A mixer's gearbox takes its power from a 7.5 kW, 1,440 r/min motor through two SPB belts, and this is the pulley on the gearbox. The motor's pulley has a 140 mm datum diameter, and the gearbox should turn at about 800 r/min. The input shaft is 28 mm with an 8 × 7 mm key. Measured inward from the shaft's end, a guard sheet stands at 48 to 51 mm, with an opening 68 mm wide for whatever passes through, and the gearbox case begins at 82 mm. 300 a year, run in either direction.

140 × 1,440 / 800 gives 252 mm, so I take a 250 mm datum diameter, which runs at 806 r/min. Over the grooves it measures 257 mm, and its rim moves at about 11 m/s, an easy speed for cast iron.

The two grooves are 19 mm apart in a 44 mm face, with the 38 degree angle for this diameter. Under them is 10 mm of rim. A 12 mm solid web joins it to the boss, and 2 degrees of draft and 4 mm fillets suit sand casting. Cutting this shape from solid would waste most of a heavy disc.

The boss is 60 mm across and runs 22 mm past the rim on the gearbox side. It passes through the guard's opening with 4 mm to spare and ends 16 mm from the case. An M8 set screw in that length, a quarter turn from the key, stops the pulley creeping. Bore, grooves, projecting boss, the rim's outside and the end faces are turned, and the keyway is broached.

CAD program (CadQuery, mm):

```python
"""Large pulley, on the gearbox's input shaft.

z = 0 is the middle of the rim. The boss points along +z, to the gearbox; the shaft's end is flush with the rim's other face, at z = -22.
"""

from math import radians, tan
import cadquery as cq

DRAFT, CAST_FILLET, CAST_STOCK = 2, 4, 2.5
KEY_W, KEY_HUB_DEPTH = 8, 3.3  # DIN 6885 for the 28 shaft: width, depth in hub
SET_SCREW_D = 8
INPUT_D = 28
BELT_W = 14
BELT_ABOVE = 3.5
V_DEPTH = 14
V_PITCH = 19
PULLEY_W = 44
PULLEY_BOSS_L = 22
PULLEY_RIM_T = 10
PULLEY_WEB = 12
LARGE_PULLEY, LARGE_BOSS_D = 250, 60
BOTH = (-1, 1)


def wheel_section(rim_r, rim_t, rim_w, boss_r, boss_z, web):
    """Half section of a cast wheel, parted at z = 0: rim, web and boss, with draft and fillets."""
    slope, half = tan(radians(DRAFT)), []
    for side, top in zip(BOTH, boss_z):
        half.append([(r, side * z) for r, z in [
            (0, top), (boss_r, top), (boss_r + (top - web / 2) * slope, web / 2),
            (rim_r - rim_t - (rim_w - web) / 2 * slope, web / 2), (rim_r - rim_t, rim_w / 2), (rim_r, rim_w / 2)]])
    points = [*half[0], *reversed(half[1])]
    web_corners = cq.selectors.BoxSelector((0, -web / 2 - 1, -1), (rim_r, web / 2 + 1, 1))
    return cq.Sketch().polygon([*points, points[0]]).vertices(web_corners).fillet(CAST_FILLET)


def vee(datum_r, below):
    """The section of a groove, or of a belt, round a datum circle."""
    angle = 38 if 2 * datum_r > 190 else 34
    top, bottom = (BELT_W / 2 + h * tan(radians(angle / 2)) for h in (BELT_ABOVE, -below))
    return [(datum_r - below, -bottom), (datum_r + BELT_ABOVE, -top), (datum_r + BELT_ABOVE, top), (datum_r - below, bottom)]


PULLEY_BOSS_END = PULLEY_W / 2 + PULLEY_BOSS_L
PULLEY_SCREW = PULLEY_W / 2 + PULLEY_BOSS_L / 2

# Casting, with the rim's outside and the end faces at their turned size
section = wheel_section(LARGE_PULLEY / 2 + BELT_ABOVE, BELT_ABOVE + V_DEPTH + PULLEY_RIM_T, PULLEY_W,
                        LARGE_BOSS_D / 2 + CAST_STOCK, (PULLEY_W / 2, PULLEY_BOSS_END), PULLEY_WEB)
wheel = cq.Workplane("XZ").placeSketch(section).revolve(360, (0, 0, 0), (0, 1, 0))

# Turned boss
wheel = wheel.cut(
    cq.Workplane("XY", origin=(0, 0, PULLEY_W / 2))
    .circle(LARGE_BOSS_D).circle(LARGE_BOSS_D / 2).extrude(PULLEY_BOSS_L)
)

# Belt grooves
groove = cq.Workplane("XZ").polyline(vee(LARGE_PULLEY / 2, V_DEPTH)).close().revolve(360, (0, 0, 0), (0, 1, 0))
for side in BOTH:
    wheel = wheel.cut(groove.translate((0, 0, side * V_PITCH / 2)))

# Keyed bore
keyway_r = INPUT_D / 2 + KEY_HUB_DEPTH
bore = (
    cq.Workplane("XY").circle(INPUT_D / 2).extrude(PULLEY_BOSS_END + 1, both=True)
    .union(cq.Workplane("XY").center(keyway_r / 2, 0).rect(keyway_r, KEY_W).extrude(PULLEY_BOSS_END + 1, both=True))
)
wheel = wheel.cut(bore)

# Set screw hole
set_screw_hole = (
    cq.Workplane("ZX").center(PULLEY_SCREW, 0)
    .circle(SET_SCREW_D / 2).extrude(LARGE_BOSS_D / 2 + 1)
)

result = wheel.cut(set_screw_hole)
```
